Four uprights join the chassis of a human-sized service robot to a plate at its waist, which carries torso, arms and trays. Design one upright; the yearly need is 1,200.

It stands on a 6 mm steel foot plate, 26 mm wide, and meets the waist plate's underside 836 mm higher. The four centres lie at x = ±55 and y = ±56 mm from the group's middle. Shelves for electronics slide in round the group through a slot 138 mm wide, centred on it. The rear pair also carries a mounting bar and cover studs, attached to the uprights' flat rear sides.

The trays ahead of the body put a tilting moment of 41 N m on the group. Someone may also push at waist height with about 100 N; more would tip the robot or push it aside. The trays should not visibly sway.

Sway, not strength, sets the section. I take square steel tube, 20 × 20 × 2 mm: it is cheap, welds directly to both plates and gives the flat sides that bar and studs need. Each post is one square saw cut at either end, 836 mm long, with no holes.

The tilting moment becomes push in the front pair and pull in the rear one: 41,000 / 112 / 2 = about 180 N a post, which is little for this tube. Under a 100 N push the four posts bend between their welded ends. Each has a stiffness of 12EI/L³, about 32 N/mm with the tube's rounded corners, so the waist moves some 0.8 mm.

At x = ±55 the outer sides reach 65 mm, which leaves 4 mm to either side of the shelves' slot. On the 26 mm foot plate there are 3 mm beside the tube for the weld.

CAD program (CadQuery, mm):

```python
"""Mast post."""

import cadquery as cq

WAIST_Z = 880
CHASSIS_Z, CHASSIS_T = 25, 5
FLOOR = CHASSIS_Z + CHASSIS_T
TUBE = 20
TUBE_WALL = 2
FRAME_T = 6
WAIST_TOP = WAIST_Z - 2
MAST_L = WAIST_TOP - 2 * FRAME_T - FLOOR
length = MAST_L
width = TUBE
height = TUBE
wall = TUBE_WALL

outer = cq.Workplane("XY").rect(width, height).extrude(length).edges("|Z").fillet(wall + 0.5)
bore = (
    cq.Workplane("XY")
    .rect(width - 2 * wall, height - 2 * wall)
    .extrude(length)
    .edges("|Z")
    .fillet(0.5)
)

result = outer.cut(bore)
```
